A 1U rack unit 440 mm wide has a 1 mm steel floor held up only along its two sides, and it needs a cross-member just behind its front wall to stiffen the floor and to bear a magazine with four 200 g cartridges when that is drawn out over it. Measured from the middle of the front edge, on the floor's top face, the front wall's bend ends at y 2 and the guide rails begin at y 19.5; the magazines' inner runners pass at x ±123 to ±125, 7.5 mm above the floor, and their outer runners slide on the floor itself from x ±213.8 outward. The front panel's cable has to cross the same strip lengthwise between x 55 and 94. We build 4,000 units a year, each with one.

Stiffness within 7.5 mm of height is the whole task. A flat strip 16 mm wide and 1.5 mm thick has a second moment of about 4.5 mm⁴; with both edges turned up to 7 mm it has about 155 mm⁴. So it is an open channel of 1.5 mm galvanised steel, cut on the turret punch and bent twice.

At 16 mm it fits the 17.5 mm between the front wall's bend and the rails. Its 7 mm flanges stay 0.5 mm under the inner runners, which come down on them only when a drawn-out magazine tips. The length of 424 mm stops 1.8 mm short of each outer runner.

The open side faces up: the flat web lies on the floor for spot welding, and the panel's cable can lie in the channel. It also turns the flanges' cut edges up, where a hand reaches them once a magazine is out, and left square they could cut it. So they are deburred and broken by 0.2 mm before the sill is welded in.

CAD program (CadQuery, mm):

```python
"""Sill. A channel across the front that carries the floor and an opened magazine.

The origin is the middle of the web's underside, which lies on the floor's top face at y 10.5.
"""

import cadquery as cq

SILL_X = 212
SILL_W = 16
SILL_H = 7
SILL_T = 1.5
EDGE_BREAK = 0.2  # on the flanges' upper edges, which a hand can reach


def trough(width, z0, z1, r):
    """A bar along the sill from level z0 to z1, its two lower long edges rounded."""
    return (
        cq.Workplane("XY", origin=(0, 0, z0))
        .box(2 * SILL_X, width, z1 - z0, centered=(True, True, False))
        .edges("|X and <Z")
        .fillet(r)
    )


result = trough(SILL_W, 0, SILL_H, 2 * SILL_T).cut(
    trough(SILL_W - 2 * SILL_T, SILL_T, SILL_H, SILL_T)
).faces(">Z").edges().chamfer(EDGE_BREAK)
```
